When a small floor toy tips forward, a loose steel ball under its nose meets the floor first and rolls. Design the piece that keeps this ball in place.

- Ball: 5 mm across, 0.5 g.
- Neighbour: an ABS chassis. A round pocket in its underside, 7.1 mm across and 1.4 mm deep, has a flat roof that takes the ball's load.
- Pressed against this roof, the ball reaches 3.6 mm below the underside. It must hang no more than 0.2 mm lower when free, and it must be able to roll.
- The floor lies 4 mm below the underside; this piece stays at least 1 mm clear of it.
- The ball must not come out in a 0.85 m drop, nor be picked out by a child of three.
- Dust from hard indoor floors gets in.
- Yearly number: 200,000.

The chassis takes the load of the ball, so this piece only has to catch it. That allows a thin cup, moulded in ABS so that it can be glued to the ABS chassis with no room spent on a screw.

A sleeve 7 mm across and 1.3 mm long goes into the pocket. It ends 0.1 mm short of the roof, so that the shoulder seats on the underside and sets the depth. The shoulder is 8.4 mm wide, and below it the outside tapers to 6.4 mm.

The bore is 5.2 mm, wider than the ball by 0.1 mm a side. At the mouth it narrows through a cone to 4.4 mm. The ball can sink about 0.1 mm before it rests on the cone, and it shows 0.8 mm below the rim when pressed up. There the cone stops it sideways before the bore does, and leaves it about 0.05 mm a side to roll. The rim itself ends 2.8 mm below the underside, 1.2 mm above the floor.

The part in OpenSCAD (millimetres):

```openscad
// Ball plug. A cup that keeps the nose ball in; the ball bears on the chassis above it.
//
// z = 0 is the floor that the toy stands on; FLOOR_Z is the chassis' underside.

$fn = 96;

FLOOR_Z = 4;
NOSE_BALL_D = 5;
NOSE_BOSS_D = 8.4;
NOSE_Z = 1.2;
NOSE_LIFT = 0.4;
NOSE_SLEEVE_D = 7;
NOSE_ROOF_Z = NOSE_LIFT + NOSE_BALL_D;

seat = NOSE_BALL_D / 2 + 0.1;
outside = NOSE_BOSS_D / 2;
sleeve = NOSE_SLEEVE_D / 2;
top = NOSE_ROOF_Z - 0.1;

rotate_extrude()
    polygon([
        [outside - 1, NOSE_Z],
        [outside - 0.05, FLOOR_Z - 1],
        [outside, FLOOR_Z],
        [sleeve, FLOOR_Z],
        [sleeve, top],
        [seat, top],
        [seat, NOSE_Z + 1.2],
        [seat - 0.4, NOSE_Z + 0.4],
        [seat - 0.4, NOSE_Z]
    ]);
```
